A technician changes blade fuses through a window in the rear panel of a hospital robot, and that window needs a cover. The window is 46 x 24 mm, in a flat painted steel face. Measured from its middle, M4 threads wait behind the panel at 29 mm to the left and right.

Two more M4 screws, with 7.6 mm heads, hold the fuse block at 40 mm left and right. They stay in place when the cover comes off, so the cover has to fit between their heads. The only loads are knocks and wiping with disinfectant. Fifty a year.

This is a flat lid, so it needs no folds: 1.2 mm DC01 steel, laser-cut, tumbled to take off the sharp edges, and powder-coated against disinfectant.

The fuse block's screw heads leave 80 − 7.6 = 72.4 mm between them. A length of 70 mm clears each head by 1.2 mm and still leaves 6 mm from the centre of each fixing hole to the end. The lid overlaps the window by 12 mm at the ends. At 44 mm high it overlaps by 10 mm above and below, so fingers and cloths stay away from the fuses.

Two 4.5 mm holes, 58 mm apart, take the M4 screws. The corners have a 4 mm radius, so they don't catch a cloth.

CAD program (build123d, mm):

```python
"""Hatch."""

from build123d import *

PANEL_T = 1.2
HATCH = (70, 44)
HATCH_PITCH = 58
FUSES_PITCH = 80
CLEAR = {3: 3.4, 4: 4.5, 5: 5.5, 6: 6.6}
FUSES_HOLES, HATCH_HOLES = ([(s * pitch / 2, 0) for s in (-1, 1)] for pitch in (FUSES_PITCH, HATCH_PITCH))


def circles(places, d):
    with BuildSketch() as holes:
        with Locations(*places):
            Circle(d / 2)
    return holes.sketch


with BuildPart() as hatch:
    with BuildSketch():
        RectangleRounded(*HATCH, 4)
        add(circles(HATCH_HOLES, CLEAR[4]), mode=Mode.SUBTRACT)
    extrude(amount=PANEL_T)

result = hatch.part
```
